This part carries one side of a tilting camera barrel and turns it. Measure outward along the tilt axis from the barrel's middle. The barrel has a 10 mm bore from 22 to its side face at 37, with a 30° lead-in, and an M4 set screw at 26. A fixed arm starts at 38; it holds a lip seal 12 x 18 x 3 from 38.9 and a bearing 12 x 21 x 5 from 42 to 47. The part goes in from outside, through both.

Beyond 47 is a dry cavity 7 deep, where an idler of module 0.8 and 38 teeth, 30.4 away, drives from 48 to 53 at 1:1. The cover has an arc groove 4.76 wide at radius 10, with its floor at 56.4, for an end-stop pin. With the barrel looking straight ahead, the groove runs 113° to either side of the point opposite the set screw. Torque peaks at 1.2 N m, and water must not pass into the barrel. One per crawler, 200 a year.

Gear and trunnion are one piece, so no joint between them can work loose. A 1:1 drive at 30.4 sets 38 teeth. I turn and hob it from 420, then harden and grind the 12 mm track where the lip runs.

The inner end is 9.98 across and reaches to 22.5. A flat 0.8 deep takes the set screw, whose 2.5 mm point sees up to 1.2 / 0.00125 = 960 N if friction gives no help. A groove from 32 to 34 holds an O-ring, which shuts the barrel's bore.

Between the 10 and 12 mm diameters a 30° cone does two jobs: it opens the seal's lip as the part is pushed in, and then seats in the barrel's lead-in. A collar 14.4 across and 1 thick bears on the bearing's inner ring only. A hole through the gear at radius 10 takes a 4 mm stop pin. It is reamed 4 H7. A hole of 3.97 is too tight in steel: a standard m6 pin measures 4.004 to 4.012, and 0.034 to 0.042 of interference would gall or upset it on its way in. In H7 the pin is at most 0.012 tight; the fit can also come out 0.008 loose, so the pin is set in retaining compound.

The part in CadQuery (millimetres):

```python
"""Tilt gear."""

from math import acos, cos, degrees, pi, radians, sin, tan
import cadquery as cq

FIT = 0.04  # play of a located fit, off the shaft
CHEEK_FLOOR, TILT_GEAR_X = 47, (48, 53)
TILT_MODULE, TILT_TEETH = 0.8, 38
TILT_STOP_R = 10
FACE_HALF = 37
TRUNNION_SET_X = 26


def polar(r, angle):
    return r * cos(radians(angle)), r * sin(radians(angle))


def flank(module, teeth, backlash, r):
    """Half the angle that an involute tooth takes at radius r."""
    pitch_r = module * teeth / 2
    base_r = pitch_r * cos(radians(20))
    involute = lambda a: tan(a) - a
    return degrees(pi / 2 / teeth - backlash / 2 / pitch_r + involute(radians(20)) - involute(acos(min(1, base_r / r))))


def cog(plane, module, teeth, backlash):
    """An involute gear's outline, with a tooth on +x."""
    pitch_r = module * teeth / 2
    root, tip = pitch_r - 1.25 * module, pitch_r + module
    foot = pitch_r * cos(radians(20))
    at = lambda r, side, n: polar(r, n * 360 / teeth + side * flank(module, teeth, backlash, r))
    outline = plane.moveTo(*at(root, -1, 0))
    for k in range(teeth):
        if k > 0:
            outline = outline.lineTo(*at(root, -1, k))
        outline = (
            outline.lineTo(*at(foot, -1, k))
            .threePointArc(at(pitch_r, -1, k), at(tip, -1, k))
            .threePointArc(polar(tip, k * 360 / teeth), at(tip, 1, k))
            .threePointArc(at(pitch_r, 1, k), at(foot, 1, k))
            .lineTo(*at(root, 1, k))
        )
    return outline.close()


HEAD_BACKLASH = 0.08
TRUNNION_IN, TRUNNION_R = 22.5, 5 - FIT / 4


def cone(r):
    """One cone of 30 degrees opens the seal's lips, and then seats in the barrel's lead-in."""
    return r, FACE_HALF - 0.8 + (r - 5) / tan(radians(30))


trunnion = (
    cq.Workplane("XZ")
    .polyline([
        (0, TRUNNION_IN), (TRUNNION_R - 0.5, TRUNNION_IN), (TRUNNION_R, TRUNNION_IN + 0.5),
        (TRUNNION_R, 32), (3.85, 32), (3.85, 34), (TRUNNION_R, 34), cone(TRUNNION_R), cone(6),
        (6, CHEEK_FLOOR), (7.2, CHEEK_FLOOR), (7.2, TILT_GEAR_X[0]), (0, TILT_GEAR_X[0]),
    ])
    .close()
    .revolve(360, (0, 0, 0), (0, 1, 0))
)

# flat for the set screw
flat = cq.Workplane("XY").box(1.8, 12, 5.2).translate((-5.1, 0, TRUNNION_SET_X))

gear = cog(
    cq.Workplane("XY", origin=(0, 0, TILT_GEAR_X[0])), TILT_MODULE, TILT_TEETH, HEAD_BACKLASH
).extrude(TILT_GEAR_X[1] - TILT_GEAR_X[0])

result = (
    trunnion.cut(flat)
    .union(gear)
    .faces(">Z")
    .workplane(origin=(0, 0, TILT_GEAR_X[1]))
    .pushPoints([(TILT_STOP_R, 0)])
    .hole(4, TILT_GEAR_X[1] - TILT_GEAR_X[0])  # reamed 4 H7; the stop pin is set in retaining compound
)
```
